This cover closes the top of a spraying aircraft's body against rain, chemical mist and the evening hose. Heights are from the plane of its four tubular arms, which leave at 90 degrees to each other. The lower shell's rim has a flat nose 50 mm wide at each arm, 135 mm from the centre, and hollow arcs between that come in to 108 mm. A 1 mm seam, centred on the arm plane, holds a sponge strip. Round each arm sits a rubber collar with a 35 mm neck at the nose. Four M3 rivet nuts, with their seats at 21 mm, lie on the arms' lines at 78.5 mm radius. Electronics within 32 mm of the centre reach 24.5 mm. The frame's top plate reaches 20 mm in height and 128 mm from the centre along each arm. On it, at each arm, four screw heads 5.5 mm across stand up to 23 mm, at 97 and 123 mm along the arm and 19 mm to either side of its line. The cover carries no flight loads and stands in the sun all season. Yearly need: 3,000.

Sun and water decide the material: ASA, which keeps its colour and toughness outdoors. It is injection moulded with a 1.8 mm wall.

The rim follows the lower shell's outline and starts 0.5 mm above the arm plane, which leaves half of the seam for the sponge. From there the sides draw in to a nearly flat roof at 29.2 mm. This sheds water, gives the mould its draft and leaves 27.4 mm inside, 2.9 mm above the electronics. Each nose has a half-round opening of 35 mm that seats in the collar's neck. Inside, the noses must pass the top plate's corners and the outer screw heads, so at the heights of 22 and 27.2 mm they reach 131.5 and 122.6 mm from the centre. With 1 mm less they would pass by only a few tenths of a millimetre, which shrinkage and warping can use up on a moulding 270 mm across. The extra 1 mm adds about half a millimetre to each of these gaps.

At each rivet nut a hollow post comes down from the roof to 21 mm. It is 10 mm across outside and 6.8 mm inside, and has a 1.8 mm floor with a 3.4 mm hole. The screw head sits down in the post and clamps only this floor, so tightening doesn't bend the roof. But the post is a cup 6.4 mm deep that holds rain, and past a bare screw head water could creep through the hole to the electronics. So each screw has a rubber-faced sealing washer under its head, at most 6.5 mm across to fit the post. It lies with its rubber down, and closes the hole round the screw.

The part in build123d (millimetres):

```python
"""Upper shell."""

import math
from build123d import *

DRAFT = math.tan(math.radians(1.2))  # moulded walls
M3_CLEAR = 3.4
SHELL_WALL, SEAM, NOSE_CORNER = 1.8, 0.5, 9
UPPER_ROWS = [(SEAM, 135, 25, 108), (11.6, 134.5, 24.7, 105.2), (22, 131.5, 24.1, 95.7), (27.2, 122.6, 23.2, 83.2), (28.7, 102, 21.7, 69.4), (29.2, 84, 20, 55)]
NOSE_R = UPPER_ROWS[0][1]
COLLAR_NECK = 35
COVER_SCREW_R = 78.5
PLATE_T = 2
CLAMP_H = 18
FRAME_Z = CLAMP_H + PLATE_T
RIVET_FLANGE = 1
COVER_Z = FRAME_Z + RIVET_FLANGE
ALONG_X = Plane.YZ
CUT = Mode.SUBTRACT


def polar(r, angle):
    return r * math.cos(math.radians(angle)), r * math.sin(math.radians(angle))


def on_arms(points):
    """Points given along and across one arm, repeated on all four."""
    return [tuple(Vector(p).rotate(Axis.Z, 45 + 90 * k))[:2] for k in range(4) for p in points]


def outline(points, plane=Plane.XY):
    """A sketch through corner points; a third value rounds that corner."""
    with BuildSketch(plane) as sketch:
        Polygon(*[p[:2] for p in points], align=None)
        for p in points:
            if len(p) > 2:
                fillet(sketch.vertices().sort_by_distance((*p[:2], 0))[0], p[2])
    return sketch.sketch


def feature(solid, planes, mode=Mode.ADD):
    """Adds or cuts a solid on one plane, or on each of a pattern of planes."""
    with Locations(planes):
        add(solid, mode=mode)


def turned(profile, planes=Plane.XY, mode=Mode.ADD):
    """Revolves (diameter, height) points about each plane's normal."""
    feature(revolve(outline([(p[0] / 2, *p[1:]) for p in profile], Plane.XZ), Axis.Z, mode=Mode.PRIVATE), planes, mode)


def peg(d, start, end, planes=Plane.XY, taper=0.0, mode=Mode.ADD):
    """A boss or bore of diameter d at start; its radius grows by taper toward end."""
    turned([(0, start), (d, start), (d + 2 * taper * abs(end - start), end), (0, end)], planes, mode)


def around(r, count, first=0.0, plane=Plane.XY):
    """Planes evenly spaced on a circle, their x pointing outward."""
    return [Plane(plane.location * Rot(0, 0, first + 360 * k / count) * Pos(r, 0, 0)) for k in range(count)]


def body_plan(z, nose, half, waist, corner=NOSE_CORNER):
    """The body's outline: a flat nose at each arm, and hollow arcs between them."""
    ends = on_arms([(nose, -half), (nose, half)])
    with BuildSketch(Plane.XY.offset(z)) as sketch:
        with BuildLine():
            for k in range(4):
                Line(ends[2 * k], ends[2 * k + 1])
                ThreePointArc(ends[2 * k + 1], polar(waist, 90 + 90 * k), ends[(2 * k + 2) % 8])
        make_face()
        fillet(sketch.vertices(), corner)
    return sketch.sketch


def shell_sections(rows, wall=0.0):
    """Sections of a shell's skin or, with a wall, of the room in it."""
    side, last = math.copysign(1, rows[-1][0]), len(rows) - 1
    sink = lambda k: wall * max(0.3, math.sin(math.pi / 2 * min(1, 1.4 * k / last)))
    return [body_plan(z - side * sink(k), nose - wall, half - wall / 2, waist - wall, NOSE_CORNER - wall) for k, (z, nose, half, waist) in enumerate(rows)]


ARM_AXES = [plane.location * ALONG_X.location for plane in around(0, 4, 45)]


def upper_room():
    with BuildPart() as room:
        loft(shell_sections(UPPER_ROWS, SHELL_WALL))
        peg(10, COVER_Z, 40, around(COVER_SCREW_R, 4, 45), DRAFT, CUT)
    return room.part


with BuildPart() as shell:
    loft(shell_sections(UPPER_ROWS))
    add(upper_room(), mode=CUT)
    peg(COLLAR_NECK, NOSE_R - 6, NOSE_R + 2, ARM_AXES, mode=CUT)
    peg(6.8, COVER_Z + SHELL_WALL, 40, around(COVER_SCREW_R, 4, 45), DRAFT, CUT)
    peg(M3_CLEAR, COVER_Z - 1, COVER_Z + 3, around(COVER_SCREW_R, 4, 45), mode=CUT)  # closed by a sealing washer under the screw's head

result = shell.part
```
